When users fill the window cleaning robot, what they spill must stay outside. This part closes the ring-shaped gap between the tank's neck and the hole in the outer cover, and guides the liquid in. Measure outward from the end of the neck, on its axis. The neck is 13.0 mm across with a 10 mm bore. The cover's wall leans by 6.3° and lies at about 1.1 to 3.6 mm; its hole is 17.4 mm across. Tank and cover are mounted separately, so the two may sit a few tenths out of line. A stopper up to 10.4 mm across passes through to the neck, and its flange, 17.2 mm across, rests at 3.9 mm. The part is fitted from outside after the cover is closed, with no tools. It meets cleaning liquid at 5 to 40 °C. Plan on 40,000 a year.

Two seals on parts that don't quite line up call for something soft, so I press the collar in silicone. It grips by its own squeeze and needs no fastening.

Its outside is 18 mm, about 0.6 mm over the cover's hole. The rear part is bored 12.6 mm and grips the 13 mm neck over about 3 mm of length. A step inside rests on the neck's end and sets the depth. Both rear edges are chamfered, so it finds the neck and the hole when it is pushed in blind.

From the front, a funnel narrows from 14.8 mm to a throat of 10.6 mm. That is wider than the neck's bore, so the stopper passes freely and seals in the neck. The front face lies at 3.9 mm, where the stopper's flange rests on it. All of it is one turned shape, so it can be fitted at any angle.

CAD program (OpenSCAD, mm):

```openscad
// Fill collar. A funnel that seals round the tank's neck and in the cover's hole, so that what is spilt stays outside.

$fn = 96;

NECK_D = 13;
NECK_BORE = 10;
COLLAR_D = 17.2;
COLLAR_Z = [-3.5, 3.9];

r = COLLAR_D / 2 + 0.4;
neck = NECK_D / 2 - 0.2;
start = COLLAR_Z[0];
end = COLLAR_Z[1];

rotate_extrude()
    polygon([
        [neck + 0.6, start],
        [r - 0.8, start],
        [r, start + 1.5],
        [r, end],
        [r - 1.6, end],
        [NECK_BORE / 2 + 0.3, 0.6],
        [NECK_BORE / 2 + 0.3, 0],
        [neck, 0],
        [neck, start + 0.8]
    ]);
```
